We need the body of a small right-angle drilling head, 1,200 a year, with no money for dies. Datum: where the upright drive axis crosses the level spindle axis.

- Spindle bearings, 26 outside, sit 14.5 to 24.5 out on both sides. Behind each, an M28 × 1 ring reaches in to 25.5; its thread lies 29 to 33.5 out and its 30 mm flange seats at 35.
- From above comes a neck: M27 × 1 thread at 27.5 to 33.3 up, 25.99 pilot at 19.5 to 27. Its shim, 29.6 outside, rests at 34.3.
- Inside, each axis carries a bevel gear, 25.4 across. The upright one reaches down to 7.9 up; the spindle's teeth lie 8.5 to 13.2 out, on one side only.
- The carrier has two M8 through bolts 43 apart, 23 up, and two M6 screws 66 apart, 27 up, all square to the spindle.

Room is 33 thick and 20 below datum. Feed is 250 N along the spindle. Stay under 350 g. Grease must go in, and old grease out, from below on the machine.

The mass limit points to aluminium: this block weighs about 0.18 kg in 6061-T6 and would weigh about 0.53 kg in steel. With no dies, I mill it from bar.

It is 32 thick and 51 high, with its underside 16 below the datum. The body is 70 long, to put the ring flanges at 35. The M6 holes are 33 out, too close to those ends, so an 88 mm long bar across the top gives them metal.

One 26 mm bore runs right through, which keeps both bearing seats in line. The M28 threads leave 2 mm of wall and are tapped 8 deep, two pitches past the rings. The neck bore is also 26, with a 29.8 mm seat, 0.7 deep, that centres the shim. Two holes in the underside, one for a drive-in nipple and one tapped M4 for a plug, break into the spindle bore beside its lowest line.

CAD program (build123d, mm):

```python
"""Housing. The origin is in the underside, 16 below the datum; +x points to the side with the spindle's teeth."""

from math import radians, tan
from build123d import *

LENGTH, THICK, HEIGHT = 88, 32, 51
BODY_L, BAR_H, AXIS_Z = 70, 18.5, 16
EDGE = 0.5
CORNER = 1.2
BOLT_D, BOLT_SINK, BOLT_PITCH, BOLT_Z = 8.5, 9.5, 43, 39  # for M8 bolts
FIX_M, FIX_SINK, FIX_PITCH, FIX_Z = 6, 7, 66, 43
FIX_TAP, FIX_DRILL = 12, 16  # depths
NIPPLE_X, NIPPLE_Y, NIPPLE_DEPTH = 10, 11, 9  # in the underside, feeding the spindle's teeth
PLUG_X = -10
PLUG_Y = 10
PLUG_M = 4
PLUG_SINK, PLUG_TAP, PLUG_DRILL = 9.2, 10, 12
M4_PITCH = 0.7
M6_PITCH = 1
FINE = 1
RING_M, RING_TAP, RING_CORE, NECK_M, NECK_TAP, NECK_DEPTH = 28, 8, 9.5, 27, 10, 32
SHIM_SEAT_D, SHIM_SINK = 29.8, 0.7  # centres the neck shim
OUT_OD = 26
NIPPLE_D = 5
NIPPLE_HEAD_D = 7
NIPPLE_HEAD_H = 1.5
NIPPLE_SEAT_D, NIPPLE_SINK = NIPPLE_HEAD_D + 0.2, NIPPLE_HEAD_H + 0.1
DOWN = (Align.CENTER, Align.CENTER, Align.MAX)


def section(*corners):
    """Half section of a turned piece from (diameter, z) corners; a third number chamfers that corner."""
    with BuildSketch(Plane.XZ) as half:
        Polygon(*[(d / 2, z) for d, z, *_ in corners], align=None)
        for d, z, *size in corners:
            if size:
                chamfer(half.vertices().sort_by_distance((d / 2, z))[0], size[0])
    return half.sketch


def point(d):
    """Height of a 118 degree drill point."""
    return d / 2 / tan(radians(59))


def drilled(d, depth):
    """A blind hole from z = 0 down."""
    with BuildPart() as hole:
        revolve(section((0, 0), (d, 0), (d, -depth), (0, -depth - point(d))), Axis.Z)
    return hole.part


def tapped(m, pitch, tap, drill):
    """A blind tapped hole from z = 0 down."""
    with BuildPart() as hole:
        add(drilled(m - pitch, drill))
        Cylinder(m / 2, tap, align=DOWN)
    return hole.part


front, rear, top = Plane.XZ.offset(THICK / 2), Plane((0, THICK / 2, 0), (-1, 0, 0), (0, 1, 0)), Plane.XY.offset(HEIGHT)
core = RING_M - FINE
with BuildPart() as housing:
    with BuildSketch(Plane.XZ):
        Rectangle(BODY_L, HEIGHT, align=(Align.CENTER, Align.MIN))
        with Locations((0, HEIGHT - BAR_H / 2)):
            Rectangle(LENGTH, BAR_H)
        chamfer(vertices().group_by(Axis.X)[0] + vertices().group_by(Axis.X)[-1] + vertices().group_by(Axis.Y)[0], EDGE)
    extrude(amount=THICK / 2, both=True)
    chamfer(housing.edges().filter_by(Plane.XZ), EDGE)
    with BuildSketch(top):
        Rectangle(LENGTH, THICK)
        chamfer(vertices(), CORNER)
    extrude(amount=-HEIGHT, mode=Mode.INTERSECT)
    # Spindle bore: both bearing seats in line, a ring thread and a lead-in at each end
    for side in (1, -1):
        with Locations(Plane((side * BODY_L / 2, 0, AXIS_Z), z_dir=(side, 0, 0))):
            Cylinder(OUT_OD / 2, BODY_L / 2, align=DOWN, mode=Mode.SUBTRACT)
            Cylinder(core / 2, RING_CORE, align=DOWN, mode=Mode.SUBTRACT)
            Cylinder(RING_M / 2, RING_TAP, align=DOWN, mode=Mode.SUBTRACT)
            with Locations((0, 0, -RING_CORE)):
                Cone(OUT_OD / 2, core / 2, (core - OUT_OD) / 2, align=DOWN, mode=Mode.SUBTRACT)
    with Locations(top):
        CounterBoreHole((NECK_M - FINE) / 2, NECK_M / 2, NECK_TAP, NECK_DEPTH)
        Cylinder(SHIM_SEAT_D / 2, SHIM_SINK, align=DOWN, mode=Mode.SUBTRACT)
    # Mounting holes
    for face in (front, rear):
        with Locations(face), Locations((0, BOLT_Z)), GridLocations(BOLT_PITCH, 0, 2, 1):
            CounterSinkHole(BOLT_D / 2, BOLT_SINK / 2, THICK / 2, 90)
    with Locations(front), Locations((0, FIX_Z)), GridLocations(FIX_PITCH, 0, 2, 1):
        add(tapped(FIX_M, M6_PITCH, FIX_TAP, FIX_DRILL), mode=Mode.SUBTRACT)
        CounterSinkHole(FIX_M / 2, FIX_SINK / 2, FIX_TAP, 90)
    # Grease inlet and outlet
    with Locations(Plane((NIPPLE_X, NIPPLE_Y, 0), z_dir=(0, 0, -1))):
        add(drilled(NIPPLE_D, NIPPLE_DEPTH), mode=Mode.SUBTRACT)
        Cylinder(NIPPLE_SEAT_D / 2, NIPPLE_SINK, align=DOWN, mode=Mode.SUBTRACT)
    with Locations(Plane((PLUG_X, PLUG_Y, 0), z_dir=(0, 0, -1))):
        add(tapped(PLUG_M, M4_PITCH, PLUG_TAP, PLUG_DRILL), mode=Mode.SUBTRACT)
        CounterSinkHole(PLUG_M / 2, PLUG_SINK / 2, PLUG_TAP, 90)

result = housing.part
```
